Design the catch that keeps a 0.4 kg battery in its dock on a walker's back; allow 40 N for jolts. Measure from the dock's outer face, at the centre of a window that narrows from 22.4 x 8.4 mm inside to 22.2 x 8.2 mm at the face. The battery slides upward across the window. Once home, its lower edge is 4.2 mm above the centre, and its lid lies from 0.2 to 2.0 mm in front of the face. The lid's edge starts 3.4 mm to the left of centre and runs on to the right; nothing of the battery passes further left than 6.3 mm.

Behind the face, the window's collar ends at 9 mm and a fixed floor lies at 13.7 mm. A coil spring 3.6 mm across stands on that floor, 11.1 mm long when fitted, and pushes outward with about 5 N. A post on the floor, at the window's centre, keeps the spring in place; it is 7.3 mm tall and 2.5 mm thick at its foot. The battery must click in by itself and come free with one thumb. 10,000 a year, used outdoors.

The latch is a block, 22 x 8 mm, that slides straight in and out of the window. Acetal slides on the dock without grease and moulds in one piece. A foot 24 mm long and 1.5 mm thick is wider than the window, so it meets the collar's end and stops the spring from pushing the latch out.

The catch stands 2.4 mm in front of the face, enough to cover the lid's full edge. Its lower side is a ramp of about 28 degrees that starts below the face, so the rising battery presses it in. Pushed back squarely to the floor it travels 3.2 mm, which puts the catch 0.8 mm under the face.

The thumb needs a place that the battery never covers. The left 4.6 mm of the block therefore stands 4 mm taller than the catch, just outside the battery's way. A pocket 7.9 mm deep from behind takes the spring and keeps the side walls above the foot under 2 mm thick.

The catch ends 2 mm right of centre, so that it lets go under a light thumb. The thumb presses 8.7 mm to the left of the spring, and the block has 0.2 mm of play at each end in a collar 9 mm long, so it tilts by nearly 3 degrees. With the block's left end on the floor, a catch that ran on to the right end would still stand about 0.2 mm in front of the face there, where it could hold the lid. Ended at 2 mm, it lies about 0.2 mm under the face. From there to its right end the block is cut down to 0.5 mm under the face with the latch out. The 5.4 mm of catch that stay behind the lid's edge bear the 40 N at about 4 MPa, which is little for acetal.

The model, in build123d:

```python
"""Latch. X runs right and Y up from the window's centre, Z outward from the back of the foot; with the latch out, the dock's outer face is at Z = 10.5."""

from build123d import *

DRAFT = 1.0
CORNER_CHAMFER = 0.6  # round the back of the foot, for the rounded corner where the floor meets the dock's side wall
LATCH = (22, 8, 12.9)
THUMB_PAD_W, THUMB_PAD_H = 4.6, 4  # on the latch, beside the battery's way
CATCH_END = 2  # right of centre; further out, a latch tilted by the thumb would still hold the lid
CUT = Mode.SUBTRACT
CENTRE = [(0, 0)]


def shape(points, plane=Plane.XY, r=0):
    """A polygon on a plane, its corners rounded by r."""
    with BuildSketch(plane) as sketch:
        Polygon(*points, align=None)
        if r:
            fillet(sketch.vertices(), r)
    return sketch.sketch


def oblong(w, h, r=0, plane=Plane.XY, at=CENTRE):
    with BuildSketch(plane) as sketch:
        with Locations(*at):
            RectangleRounded(w, h, r) if r else Rectangle(w, h)
    return sketch.sketch


def level(z):
    return Plane.XY.offset(z)


def across(x):
    return Plane.YZ.offset(x)


LATCH_FLANGE = 1.5
LATCH_POCKET = LATCH[2] - 5

w, h, tall = LATCH
catch, pad = across(THUMB_PAD_W - w / 2), [((THUMB_PAD_W - w) / 2, 0)]
with BuildPart() as latch:
    extrude(oblong(w, h, 1, level(LATCH_FLANGE)), tall + THUMB_PAD_H - LATCH_FLANGE, taper=0.6)
    extrude(oblong(w + 2, h, 1), LATCH_FLANGE)
    chamfer(latch.edges().group_by(Axis.Z)[0], CORNER_CHAMFER)
    extrude(shape([(-h / 2, tall - 2.9), (h / 2 - 2.5, tall), (h, tall), (h, 2 * tall), (-h / 2, 2 * tall)], catch), w, dir=(1, 0, 0), mode=CUT)  # the catch, with a ramp for the battery
    extrude(oblong(w, 2 * h, 0, level(tall - 2.9), [(CATCH_END + w / 2, 0)]), tall, mode=CUT)  # right of the catch, the block stays under the dock's face
    chamfer(latch.edges().group_by(Axis.Z)[-1], 0.4)
    extrude(oblong(w - 3, h - 3.4, 0.6), LATCH_POCKET, taper=DRAFT, mode=CUT)
    extrude(oblong(1.4, h - 4, 0.4, level(LATCH_POCKET), [(pad[0][0] + 0.1, 0)]), 5, taper=DRAFT, mode=CUT)

result = latch.part
```
